Where a tap's pipe tail enters the tiles, the hole can be ragged and up to 45 mm across, and this part has to hide it. Take the shoulder of the tap's barrel, 33 mm across, as datum: the wall lies 11.5 to 14 mm behind it, depending on where the pipe thread comes to rest, and the tail between them is 20.96 mm across, with an 18 x 1.8 O-ring on an 18.4 mm groove floor, centred 4 mm behind the shoulder. A hand pushes the part to the wall after the tap is fitted, and it must stay there through wiping, splashes and descaler; 50,000 are needed a year.

It carries no load but is often wet and always in view, so it is stainless 304 sheet, 0.5 mm thick, blanked, drawn and polished. The rim is 54 mm across and overlaps the hole by 4.5 mm all round. Three steps of 54, 48 and 42 mm rise to 11.5 mm, which just fits when the wall is nearest. Inside bend radii are 1 mm, two thicknesses, so that the sheet draws without tearing.

A sleeve turned inward from the front is the only fixing. Its 21.3 mm bore squeezes the O-ring from 1.8 to 1.45 mm, 19 per cent. It is 5 mm deep, so that it reaches past the ring, 4 mm in, when the wall is nearest; slid back 2.5 mm to the farther wall, it still grips. The sleeve is flanged from a smaller pilot hole in two strokes with an anneal between, and its edge needs proving at the tool's try-out.

CAD program (CadQuery, mm):

```python
"""Flange."""

import cadquery as cq

FLANGE_STEPS = [(54, 5.5), (48, 8.5), (42, 11.5)]  # diameter, height above the wall
FLANGE_T, FLANGE_BEND_R, FLANGE_HOLE, FLANGE_SLEEVE = 0.5, 1, 21.3, 5  # the sleeve is a collar, flanged from a pilot hole


def flange_form(inset):
    """The stepped outline with the sleeve's recess, solid, set in from the flange's show face."""
    corners, floor = [], 0
    for d, height in FLANGE_STEPS:
        corners += [(d / 2 - inset, floor), (d / 2 - inset, height - inset)]
        floor = height - inset
    mouth, recess = (FLANGE_HOLE / 2 + inset, floor), floor - FLANGE_SLEEVE + FLANGE_T
    half = cq.Sketch().polygon([(0, 0), *corners, mouth, (mouth[0], recess), (0, recess), (0, 0)])
    for x, z in (*corners[1::2], mouth):
        half.reset().vertices(cq.selectors.NearestToPointSelector((x, z, 0))).fillet(FLANGE_BEND_R + FLANGE_T - inset)
    for x, z in corners[2::2]:
        half.reset().vertices(cq.selectors.NearestToPointSelector((x, z, 0))).fillet(FLANGE_BEND_R + inset)
    return cq.Workplane("XZ").placeSketch(half.reset()).revolve(360, (0, 0, 0), (0, 1, 0))


hole = cq.Workplane("XY").circle(FLANGE_HOLE / 2).extrude(FLANGE_STEPS[-1][1])
flange = flange_form(0).cut(flange_form(FLANGE_T)).cut(hole)

result = flange
```
